Spent label liner is wound on a hub that must slip when it turns too fast. This shaft drives the hub through friction.

Datum: the outer face of the bearing housing, z outward.

- Two bearings, 15 mm bore, inner rings 20.4 mm outside, at the ends of a housing that reaches to z −56. Retaining compound holds the inner rings on the shaft. A belt wheel of 15 mm bore and 18 mm length follows inboard.
- A felt ring, 20 x 34 x 3 mm, is bonded to the shaft's face at z 19 and rubs on the hub.
- Hub: 20 mm bore, z 22 to 143. A recess from the outer end has its floor at z 113 and takes a 28 mm washer, 2.5 mm thick, and on it a 21 mm spring.
- Washer and M12 lock nut compress the spring and end at z 160.
- Load: 30 N at z 85; slip torque about 0.3 N m.
- Dusty, dry hall; 60 a year.

One turned piece in 303 joins journal, friction flange and clutch stem, so they share an axis. The steel cuts freely and does not rust on the liner.

The 14.98 mm journal is 75 mm long, for housing and belt wheel. At its shoulder it sees 30 N × 85 mm / 330 mm³ = 8 MPa, so the bearings set the diameter and not strength. A 19 mm collar bears on the inner ring only, being smaller than its 20.4 mm.

The flange is 34 mm across, as wide as the felt, and 6 mm thick. Beyond it the hub runs on a 19.85 mm stem with 0.15 mm of play. The stem ends at z 111, 2 mm short of the recess floor, so the spring presses on the hub and never on the stem. A thread relief and M12 thread follow, to z 162.

The thread's end has a hexagon socket for a 6 mm key, 6 mm deep, to hold the shaft while the lock nut is turned. A plain end would turn with the nut, which drags with several N m, while a hand on the hub holds the shaft with only the clutch's 0.3 N m. The socket is broached in a 6 mm hole that goes 3 mm deeper for the chips, and leaves 1.4 mm of wall between its corners and the thread's root.

The model, in build123d:

```python
"""Rewind shaft. z = 0 is the bearing housing's outer face; sizes named _X count from the machine's middle."""

from build123d import *

LEAD = 0.5  # lead-in chamfer of seats and shaft ends
PLATE_X, PLATE_T = 175, 12
FACE_X = PLATE_X + PLATE_T
ARM_T = 12
ARM_X = FACE_X + ARM_T  # where the friction flange begins
SHAFT_D = 15
FLANGE_D = 34
FLANGE_T = 6
STEM_D = 19.85
STEM_L = 92
STUD_L = 51
CARTRIDGE_X = 186
CARTRIDGE_L = 56
JOURNAL_SHOULDER = 19
SHEAVE_L = 18
SHAFT_KEY = (6, 6)  # hexagon key that holds the shaft while the lock nut is turned: across flats, depth
KEY_PLAY, KEY_CHIPS = 0.1, 3  # the pilot hole goes deeper, for the broach's chips


def stepped(steps, start=0):
    """Half the section of a turned piece, from its diameters and their lengths."""
    points, z = [(0, start)], start
    for d, length in steps:
        points += [(d / 2, z), (d / 2, z + length)]
        z += length
    with BuildSketch(Plane.XZ) as section:
        Polygon(*points, (0, z), align=None)
    return section.sketch


SHAFT_PLAY = 0.02
JOURNAL_D = SHAFT_D - SHAFT_PLAY
RELIEF = {5: (3.8, 1.5), 12: (9.4, 3.15)}  # thread reliefs: diameter, width
JOURNAL_L = CARTRIDGE_L + SHEAVE_L + 1
STEM_STEPS = [(FLANGE_D, FLANGE_T), (STEM_D, STEM_L), RELIEF[12], (12, STUD_L - RELIEF[12][1])]
REWIND_STEPS = [(JOURNAL_D, JOURNAL_L), (JOURNAL_SHOULDER, ARM_X - CARTRIDGE_X), *STEM_STEPS]
steps = REWIND_STEPS
start = -JOURNAL_L
end = start + sum(length for _, length in steps)
key, deep = SHAFT_KEY

with BuildPart() as shaft:
    revolve(stepped(steps, start))
    chamfer(shaft.edges().group_by(Axis.Z)[0], LEAD)
    chamfer(shaft.edges().group_by(Axis.Z)[-1], 1)
    with BuildSketch(Plane.XY.offset(end)):
        RegularPolygon((key + KEY_PLAY) / 2, 6, major_radius=False)
    extrude(amount=-deep, mode=Mode.SUBTRACT)
    with Locations((0, 0, end)):
        Cylinder(key / 2, deep + KEY_CHIPS, align=(Align.CENTER, Align.CENTER, Align.MAX), mode=Mode.SUBTRACT)

result = shaft.part
```
